Front shell for the cordless remote of a laboratory instrument. Datum: front face z 0, underside y 0, centreline x 0.

- Back plate: 82.4 mm wide, closes the shell at z −40. Its screw posts end at (±31, 12), z −12; 2.9 × 9.5 mm tapping screws pass through them and reach 7.5 mm into the shell.
- Top piece: joins at y 118 on the front, along a plane that climbs to y 136 at the back. Its bezel covers the display's edge.
- Display: 67 × 105 mm, centred at (0, 86.5), let in flush.
- Rotary encoder: 7 mm bush at (0, 20).
- Circuit board: front at z −12, holes at x ±20, y 8 and 27, for 2.2 × 6.5 mm tapping screws.
- Two charging sockets: 10 mm, with 12.5 mm countersunk heads, in the underside at x ±12, z −27. The remote's 3 N rests on them.
- Key: snaps into a 7 mm hole, right side, y 28, z −20.

A lithium cell sits inside. Users wipe the remote with ethanol. Volume is 800 a year.

The shell locates nearly everything in the remote and encloses a lithium cell, so it is moulded in PC-ABS of flame class V0.

It is a tray open to the back, with 2.4 mm walls and 1° draft. The two socket holes and the key's hole lie across the mould's pull. They are drilled afterwards, which saves slides in the mould.

The underside is thicker, at 3.1 mm, because the remote stands on its sockets. Their countersinks take 1.15 mm and leave 2 mm; a 2.4 mm wall would keep only 1.25.

The display's opening is 68 mm wide, 0.5 mm clear on each side, and runs out at the top joint. The 7.6 mm hole clears the encoder's bush by 0.3 mm all round.

Six posts hang from the front wall to z −12: two of 6 mm for the back's screws and four of 4.8 mm for the board. Their own walls stay thinner than 2.4 mm, to limit sink marks on the visible face, but not by enough: at the root they reach 2.2 and 1.8 mm, and the usual limit is 60% of the front wall, 1.4 mm. On a plain wall the posts would be likely to show. Each therefore stands in a round recess in the wall's inside, which leaves a groove 1 mm wide and 0.7 mm deep round the root. The pilot holes go 0.7 mm into the wall too, and 1.7 mm of it remains. The largest ball that fits in the root of a 6 mm post then measures 1.7 + 2.2² / (4 × 1.7) = 2.4 mm, the same as in the wall around it. Without the recess and the deeper hole it would be 2.4 + 2.2² / (4 × 2.4) = 2.9 mm. The board's posts are thinner and come out lower.

CAD program (FreeCAD, mm):

```python
"""Remote shell."""

import math
import FreeCAD as App
import Part
from FreeCAD import Vector

LEAN = 24
DOCK_WALL = 1.3
REMOTE_X = 41.2
REMOTE_DEPTH = 40
REMOTE_SPLIT = 118
REMOTE_WALL = 2.4
SCREEN_Y, DIAL_Y, DOCK_X, DOCK_DEPTH, KEY_Y, KEY_Z = 86.5, 20, 12, 27, 28, -20
SHELL_POSTS = [(-31, 12), (31, 12)]
POST_Z = -12
GROOVE_W, GROOVE_DEPTH = 1, 0.7  # round each post's root, against sink marks on the front
REMOTE_BOARD_HOLES = [(x, y) for x in (-20, 20) for y in (8, 27)]
X_AXIS, Y_AXIS, Z_AXIS = Vector(1, 0, 0), Vector(0, 1, 0), Vector(0, 0, 1)
DOCK = App.Placement(Vector(0, 0, -REMOTE_DEPTH), App.Rotation(X_AXIS, -91)) * App.Placement(
    Vector(0, DOCK_DEPTH - REMOTE_DEPTH, 0), App.Rotation()
)  # on the remote's drafted underside


def oblong(x0, x1, y0, y1, radius, z):
    """A rectangular wire with rounded corners, at height z."""
    corners = [
        (x0 + radius, y0 + radius, 180),
        (x1 - radius, y0 + radius, 270),
        (x1 - radius, y1 - radius, 0),
        (x0 + radius, y1 - radius, 90),
    ]
    arcs = [Part.makeCircle(radius, Vector(x, y, z), Z_AXIS, a, a + 90) for x, y, a in corners]
    edges = []
    for a, b in zip(arcs[-1:] + arcs, arcs):
        edges += [Part.makeLine(a.Vertexes[-1].Point, b.Vertexes[0].Point), b]
    return Part.Wire(edges)


def drill(shape, place, d, depth, countersink=0):
    """Cut a hole with a drill point, going in along the z axis of place."""
    r, sunk = d / 2, countersink / 2
    mouth = [(r, -1)]
    if sunk:
        mouth = [(sunk, -1), (sunk, 0), (r, sunk - r)]
    profile = [(0, -1)] + mouth + [(r, depth), (0, depth + 0.6 * r), (0, -1)]
    face = Part.Face(Part.makePolygon([Vector(x, 0, z) for x, z in profile]))
    tool = face.revolve(Vector(0, 0, 0), Z_AXIS, 360)
    return shape.cut(tool.transformed(place.toMatrix()))


DOCKS = [DOCK * App.Placement(Vector(x, 0, 0), App.Rotation()) for x in (-DOCK_X, DOCK_X)]
POWER_KEY = App.Placement(
    Vector(REMOTE_X - (REMOTE_DEPTH + KEY_Z) * math.tan(math.radians(1)), KEY_Y, KEY_Z),
    App.Rotation(Y_AXIS, -91),
)


def posts(shape, places, z0, d, pilot):
    """Bosses for tapping screws, hanging from a wall at z0; each stands in a recess, and its pilot goes as deep."""
    root = z0 + GROOVE_DEPTH
    recesses = [Part.makeCylinder(d / 2 + 0.2 + GROOVE_W, GROOVE_DEPTH + 1, Vector(x, y, z0 - 1)) for x, y in places]
    bosses = [Part.makeCone(d / 2, d / 2 + 0.2, root + 0.5 - POST_Z, Vector(x, y, POST_Z)) for x, y in places]
    pilots = [Part.makeCone(pilot / 2, pilot / 2 - 0.125, root - POST_Z, Vector(x, y, POST_Z)) for x, y in places]
    return shape.cut(recesses).fuse(bosses).cut(pilots)


def shell_body(inset):
    """The drafted body with a rounded top edge."""
    x, y0, y1, radius = REMOTE_X - inset, DOCK_WALL * inset, 200, 4 - inset
    draft = (REMOTE_DEPTH - inset) * math.tan(math.radians(1))
    bottom = oblong(-x, x, y0, y1, radius, -REMOTE_DEPTH)
    top = oblong(draft - x, x - draft, y0 + draft, y1 - draft, radius - draft, -inset)
    body = Part.makeLoft([bottom, top], True, True)
    rim = [e for e in body.Edges if abs(e.CenterOfMass.z + inset) < 1e-4]
    return body.makeFillet(0.6 if inset else 3, rim)


part = shell_body(0).cut(shell_body(REMOTE_WALL))

# The top joint's plane meets the front face at REMOTE_SPLIT and climbs by LEAN towards the back
beyond = Part.makeBox(100, 150, 200, Vector(-50, 0, -100))
beyond.Placement = App.Placement(Vector(0, REMOTE_SPLIT, 0), App.Rotation(X_AXIS, LEAN))
part = part.cut(beyond)

part = part.cut(Part.makeBox(68, 150 - (SCREEN_Y - 53), 4, Vector(-34, SCREEN_Y - 53, -3)))
part = part.cut(Part.makeCylinder(7.6 / 2, 4, Vector(0, DIAL_Y, -3)))
part = posts(part, SHELL_POSTS, -REMOTE_WALL, 6, 2.3)
part = posts(part, REMOTE_BOARD_HOLES, -REMOTE_WALL, 4.8, 1.75)
for dock in DOCKS:
    part = drill(part, dock, 10.2, 4, countersink=12.5)
part = drill(part, POWER_KEY, 7, 3)

result = part.removeSplitter()
Part.show(result)
```
